A thin spring leaf closes one end of a suction chamber. Its flange lies flat under the chamber's roof, and this part must hold that flange down along its whole length.

- The flange's flat is 15 mm wide and 269.7 mm long. One long side is a free edge, and the other runs into a bend.
- Datum: the middle of the flat. Along its centre line the flange has holes for M4 screws at ±40 mm and for M6 screws at ±120 mm.
- Side walls stand 270 mm apart at the ends.
- The leaf is pushed sideways with about 170 N, 32 mm above the flange, which pries at it with 5.5 N m. Suction adds to this.
- The flange is bedded on the roof in silicone sealant. It must not lift or leak at 15 kPa.
- Dust and damp; 50 a year.

Screw heads alone would hold a 0.5 mm flange only at four spots and let it lift between them. A stiff strip spreads their clamping over the full length. It still bows a little between screws, and bare metal faces would leak, so the tightness comes from the sealant.

It covers exactly the flat, 15 × 269.7 mm, so it bears right up to the start of the bend and still passes between the side walls. I make it 3 mm thick in 6061: the longest span between screws is 80 mm. The corners are rounded to 2 mm.

The holes are plain clearance, 4.5 mm at ±40 and 6.6 mm at ±120, all on the centre line. The strip therefore fits either way round and either face up. It is a flat outline with four holes, so laser cutting finishes its shape in one step.

The part in build123d (millimetres):

```python
"""Partition strip. Clamps the partition's flange along its whole length."""

from build123d import *

CLEAR = {3: 3.4, 4: 4.5, 5: 5.5, 6: 6.6}
SEAL_Y = 145
CORNER_R = 2
PARTITION_SCREWS_Y = (-40, 40)
POSTS_Y = (-120, 120)
STRIP_T = 10
PARTITION_PLAY, PARTITION_STRIP = 0.3, (15, 3)
PARTITION_L = 2 * (SEAL_Y - STRIP_T) - PARTITION_PLAY
PARTITION_HOLES = [(y, CLEAR[4]) for y in PARTITION_SCREWS_Y] + [(y, CLEAR[6]) for y in POSTS_Y]

with BuildPart() as part:
    with BuildSketch():
        RectangleRounded(PARTITION_STRIP[0], PARTITION_L, CORNER_R)
        for y, d in PARTITION_HOLES:
            with Locations((0, y)):
                Circle(d / 2, mode=Mode.SUBTRACT)
    extrude(amount=PARTITION_STRIP[1])

result = part.part
```
